The free end of a 16 mm ball screw turns at up to 3,000 rpm inside a hollow steel piston rod with a 25 mm bore, which slides along it at 250 mm/s. Design the piece that steadies that end and keeps the ball nut from running off. From the thread's end as datum, the screw has a plain tip 10 mm across and 10 mm long, with an M5 thread in its end. At least 40 mm of bore stays free beyond the tip. Air must pass the piece as the rod moves. Side load is small, and the bore carries only stray grease. The yearly number is 360.

The piece rubs on a steel bore at π x 24.6 mm x 50 turns/s = 3.9 m/s, with little grease. Acetal slides well on steel and won't score it. It is turned from rod.

The outside is 24.6 mm, which leaves 0.2 mm a side in the 25 mm bore. That is enough to turn freely, and keeps the screw's end from whipping. The length is 14 mm, with both ends chamfered for the way into the rod.

A 10 mm bore, 10 mm deep, fits over the screw's tip. The remaining 4 mm form a floor with a 5.5 mm hole for an M5 screw that clamps it. Being wider than the 16 mm thread, the support stops the nut.

Two 3 mm holes, 8.5 mm from the axis, let the rod's air through. They lie outside the screw's head and are partly open past the thread.

The part in CadQuery (millimetres):

```python
"""Tip support. It steadies the screw's tip in the rod, and keeps the nut from running off."""

import cadquery as cq

CLEAR = {3: 3.4, 4: 4.5, 5: 5.5, 6: 6.6, 8: 9.0, 10: 11.0}
SCREW_END_D = 10
SCREW_TIP_L = 10
TIP_D, TIP_L = 24.6, 14


def half_section(profile):
    """The sketch of a round piece, from its (diameter, z) corners."""
    return cq.Workplane("XZ").polyline([(d / 2, z) for d, z in profile]).close()


TIP_VENTS, TIP_VENT_D = [(side * 8.5, 0) for side in (1, -1)], 3
TIP_OUTSIDE = [(TIP_D - 2, 0), (TIP_D, 1), (TIP_D, TIP_L - 1), (TIP_D - 2, TIP_L)]
TIP_INSIDE = [(CLEAR[5], TIP_L), (CLEAR[5], SCREW_TIP_L), (SCREW_END_D, SCREW_TIP_L), (SCREW_END_D, 0.3), (SCREW_END_D + 0.6, 0)]

support = (
    half_section(TIP_OUTSIDE + TIP_INSIDE)
    .revolve(360, (0, 0, 0), (0, 1, 0))
    .faces(">Z")
    .workplane(origin=(0, 0, TIP_L))
    .pushPoints(TIP_VENTS)
    .hole(TIP_VENT_D, TIP_L)
)

result = support
```
